- Joins a plywood upright to the plywood deck it stands on, so that a 4.5 kg robot can be lifted by the upright.
- Datum: the corner where the upright's front face meets the deck's top.
- Both panels are drilled for M4 at 12.7 and 31 mm from that corner, on a line 82.5 mm from the robot's middle.
- A battery's side lies 75.5 mm from the middle, and the upright's edge 89 mm.
- A clamp rod crosses 47 mm above the deck.
- Load: half of a 45 N lift, with the weight hanging from the deck 32 mm in front of the upright.
- Dry rooms; two a year.

Between battery and panel edge there is a strip 13.5 mm wide, so the brace is 12.7 mm wide. Its legs are 38 mm long: 7 mm past the outer holes, and 9 mm short of the clamp rod.

The weight pulls with 22.5 N, 32 mm out. In 2 mm steel the weakest place is beside the first countersunk hole of the upright's leg, where 5.6 mm of width is left at the surface, or 3.7 mm³. The pull is parallel to that leg, so the lever there is still the full 32 mm and the stress is 193 MPa, against a yield of 235.

Laser cutting and one bend make it from flat sheet without tools of its own. The inside radius is 2 mm, equal to the thickness. The countersinks are 7.1 mm across, so the M4 heads stand 0.65 mm proud.

CAD program (CadQuery, mm):

```python
"""Corner brace. The outer corner is the origin; the legs run along -x and +z."""

import cadquery as cq

M4_CLEAR = 4.5
BRACE_LEG, BRACE_W, BRACE_T, BRACE_R = 38, 12.7, 2, 2
BRACE_HOLES = (12.7, 31)  # from the corner, on both legs
BRACE_SINK = 7.1

brace = (
    cq.Workplane("XZ")
    .polyline([(0, 0), (0, BRACE_LEG), (-BRACE_T, BRACE_LEG), (-BRACE_T, BRACE_T), (-BRACE_LEG, BRACE_T), (-BRACE_LEG, 0)])
    .close()
    .extrude(BRACE_W / 2, both=True)
    .edges("|Y and >X and <Z")
    .fillet(BRACE_R + BRACE_T)
    .edges(cq.selectors.NearestToPointSelector((-BRACE_T, 0, BRACE_T)))
    .fillet(BRACE_R)
)

brace = (
    brace.copyWorkplane(cq.Workplane("XY", origin=(0, 0, BRACE_T)))
    .pushPoints([(-at, 0) for at in BRACE_HOLES])
    .cskHole(M4_CLEAR, BRACE_SINK, 90, depth=2 * BRACE_T)
    .copyWorkplane(cq.Workplane("ZY", origin=(-BRACE_T, 0, 0)))
    .pushPoints([(at, 0) for at in BRACE_HOLES])
    .cskHole(M4_CLEAR, BRACE_SINK, 90, depth=2 * BRACE_T)
)

result = brace
```
